A cryopump's roughing port has to be closed while no pump is connected to it, with vacuum inside, or up to 21 kPa above atmosphere while the pump warms to 80 °C. The closure faces a KF40 flange: 55 mm outside with a 3 mm rim and a 15° clamping flank behind it, in a clamp whose opening is 47 mm. Measured from the seal face, the lip of a 41.0 mm centring ring reaches 2 mm in, and an O-ring of 42 mm inside and 5 mm cord is pressed on the face around it; 300 closures are needed a year.

The joint fixes the rim and the flank, which leaves the recess, the back and the thickness to choose. I turn the blank from solid 304 bar, so there is no weld that could leak.

The recess is 41.2 mm across and 2.5 mm deep. That gives the centring ring 0.1 mm all round and 0.5 mm beyond its lip, so the lip cannot hold the faces apart. Behind the flank the back is 44 mm across and clears the clamp's opening by 1.5 mm a side.

At 6 mm overall, 3.5 mm of metal remains behind the recess. Under 0.1 MPa a disc of 20.6 mm radius sees about 1.24 × 0.1 × 20.6² / 3.5² = 4 MPa, so strength does not decide the thickness.

The model, in build123d:

```python
"""Blank."""

from math import radians, tan
from build123d import *

KF40 = (55, 41.2, 44, 40, 42)
KF_RIM = 3
KF_RECESS = 2.5
KF_SLOPE = tan(radians(15))
KF_CAP_T = 6
CENTRE = [(0, 0)]


def boss(d, z0, z1, at=CENTRE, mode=Mode.ADD):
    with Locations(*[(x, y, (z0 + z1) / 2) for x, y in at]):
        Cylinder(d / 2, abs(z1 - z0), mode=mode)


def bore(d, z0, z1, at=CENTRE):
    boss(d, z0, z1, at, Mode.SUBTRACT)


def revolved(section, mode=Mode.ADD):
    revolve(Face(Wire.make_polygon([(d / 2, 0, z) for d, z in section])), Axis.Z, mode=mode)


def kf_flange(size, neck, length):
    """An ISO 2861 KF flange, its face on z = 0."""
    outside, recess = size[:2]
    revolved([(0, 0), (outside, 0), (outside, KF_RIM), (neck, KF_RIM + (outside - neck) / 2 * KF_SLOPE), (neck, length), (0, length)])
    bore(recess, 0, KF_RECESS)


with BuildPart() as part:
    kf_flange(KF40, KF40[2], KF_CAP_T)

result = part.part
```
